This is the moving half of a contactor's magnet. It pulls a plastic carrier with the contacts towards an E-shaped core.
- Datum: the core's outer pole faces and the axis of its centre leg. The centre face is ground 0.15 mm short, so that the magnet lets go.
- Pole faces: centre 20 x 16 mm; outer ones 10.5 x 16 mm, with outer edges at ±29 mm.
- The open gap is 5.5 mm. At the lowest voltage the flux density in it is 0.136 T.
- The carrier's cheeks stand 16.4 mm apart, and its saddle lies at 12.15 mm when open. A 3 mm cross pin, at 8.5 mm, joins the two.
- When closed, the springs pull on that pin with 29 N.
- A knock of 10 g for 10 ms must not close the 4 mm contact gap. Springs hold the moving parts open with 2.3 to 3.3 N; those besides this one weigh 26 g.
- 100,000 closings; 60,000 pieces a year.

Weight matters most, because a knock throws the armature towards the core. It is therefore a flat E, 6.5 mm thick, which weighs 296 mm² × 16 mm × 0.00765 g/mm³ = 36 g. With the other 26 g I expect a knock to move it about 1.7 mm of the 4 mm; to be tested.

Its faces match the core's. Between them the back is 4 mm thick, and the outer ends are bevelled; together these cuts save 9 g. The iron can spare it: at pick-up one outer pole's flux gives 0.136 × 168 / 64 = 0.36 T in the thin part.

The pin's hole sits in the middle, where the flux divides to both sides. It leaves 2 mm of steel behind the pin and 1.5 mm before it. The saddle allows 6.65 mm of thickness, so 0.15 mm stays free.

It is stacked from stamped 0.5 mm sheets, which limit the eddy currents that would slow the magnet. The pole faces are ground in one plane, so that the outer ones meet the core flat; at the centre 0.15 mm stays open.

The part in CadQuery (millimetres):

```python
"""Armature. Flat and light, so that a knock does not close the contactor.
Drawn with its back on z = 0 and z running towards the core; when open, z = 0 lies 12 mm from the core's outer pole faces.
POLE_FACE, ARMATURE_BACK and ARMATURE_PIN_Z are heights from the contactor's rear"""

import cadquery as cq

STROKE = 5.5
STACK = 16
CORE_Y = 29
CENTRE_LEG = 20
OUTER_LEG = 10.5
ARMATURE_YOKE = 4
POLE_FACE = 44.5
ARMATURE_BACK = 56.5
ARMATURE_PIN_Z = 53
ARMATURE_PIN_D = 3


def mirrored(half):
    """An outline from its right half."""
    return half + [(-x, y) for x, y in reversed(half)]


height = ARMATURE_BACK - POLE_FACE - STROKE
inner, leg = CORE_Y - OUTER_LEG, CENTRE_LEG / 2

outline = mirrored([
    (CORE_Y - 9, 0),
    (CORE_Y, 3.5),
    (CORE_Y, height),
    (inner, height),
    (inner, ARMATURE_YOKE),
    (leg, ARMATURE_YOKE),
    (leg, height),
])

result = (
    cq.Workplane("YZ")
    .polyline(outline)
    .close()
    .moveTo(0, ARMATURE_BACK - ARMATURE_PIN_Z)
    .circle(ARMATURE_PIN_D / 2)
    .extrude(STACK / 2, both=True)
)
```
